This wall is the hinge side of a floor-standing computer cabinet for a workshop machine. The body is 600 mm wide, 598.5 deep and 1600 high; 60 are built a year.

Measure up from the cabinet's underside and inward from the wall's outer face. A 2.5 mm floor and a 1.5 mm roof are welded over the wall's ends. Shelves, bearers and a drawer's carrier are welded to its inside.

In front, four hinges at 150, 716, 1100 and 1508 mm each take two M5 screws, 21 mm in and 15 above and below. The drawer runs out past the front from 50 mm inward. At the back a flat panel is held by M5 screws 25 mm in, at 130, 480, 800, 1200 and 1560.

The upper door with its monitor weighs an estimated 10 kg, 292 mm from its pin: 98 x 292 / 408 = 70 N on each of its two hinges. Dusty air, 5 to 40 °C.

The wall has to be a stiff post for two doors as well as a cover. A channel folded from one sheet of 1.5 mm DC01 does both. It is cut by laser and powder coated with the welded body.

It is 1596 mm high, which is 1600 less floor and roof, and 598.5 deep. Lips of 45 mm turn inward at front and back. They stiffen the upright edges, and the front one leaves 5 mm to the moving drawer.

The front lip has eight holes of 5.5 mm, through which M5 screws from inside hold the hinges. A pull of 70 N is little for two such screws.

The back lip has five holes of 6.4 mm for M5 clinch nuts, since the sheet is thinner than two threads. Shelves, bearers and carrier are welded on, so the outer face has no hole for dust to enter.

CAD program (CadQuery, mm):

```python
"""Right side."""

import cadquery as cq

CLEAR = {3: 3.4, 4: 4.5, 5: 5.5, 6: 6.6, 8: 9, 10: 11, 12: 13.5}  # ISO 273 medium
CLINCH_HOLE = {4: 5.4, 5: 6.4, 6: 8.7}
SHEET = 1.5
CAB_W, CAB_D, CAB_H = 600, 640, 1600
CAB_FRONT, CAB_BACK = 40, CAB_D - SHEET  # faces of the welded body
JAMB_X = 255  # half the opening
FLOOR_T = 2.5
HINGE_X = 292
HINGE_ZS = (150, 716, 1100, 1508)
HINGE_SCREWS = [(-13, -15), (-13, 15)]
REAR_SCREW_X, REAR_SCREW_ZS = 275, (130, 480, 800, 1200, 1560)

# A channel with its face at x = 0, bent with an inside radius of SHEET
jamb = JAMB_X - CAB_W / 2
depth = CAB_BACK - CAB_FRONT
height = CAB_H - SHEET - FLOOR_T
hollow = (
    cq.Workplane("XY", origin=(jamb, CAB_FRONT + SHEET, FLOOR_T))
    .box(-jamb - SHEET, depth - 2 * SHEET, height, centered=False)
    .edges("|Z and >X")
    .fillet(SHEET)
)
wall = (
    cq.Workplane("XY", origin=(jamb, CAB_FRONT, FLOOR_T))
    .box(-jamb, depth, height, centered=False)
    .edges("|Z and >X")
    .fillet(2 * SHEET)
    .cut(hollow)
)

rear_holes = (
    cq.Workplane("XZ", origin=(0, CAB_BACK, 0))
    .pushPoints([(REAR_SCREW_X - CAB_W / 2, z) for z in REAR_SCREW_ZS])
    .circle(CLINCH_HOLE[5] / 2)
    .extrude(SHEET)
)
hinge_holes = (
    cq.Workplane("XZ", origin=(0, CAB_FRONT, 0))
    .pushPoints([(HINGE_X + x - CAB_W / 2, level + z) for level in HINGE_ZS for x, z in HINGE_SCREWS])
    .circle(CLEAR[5] / 2)
    .extrude(-SHEET)
)

result = wall.cut(rear_holes).cut(hinge_holes)
```
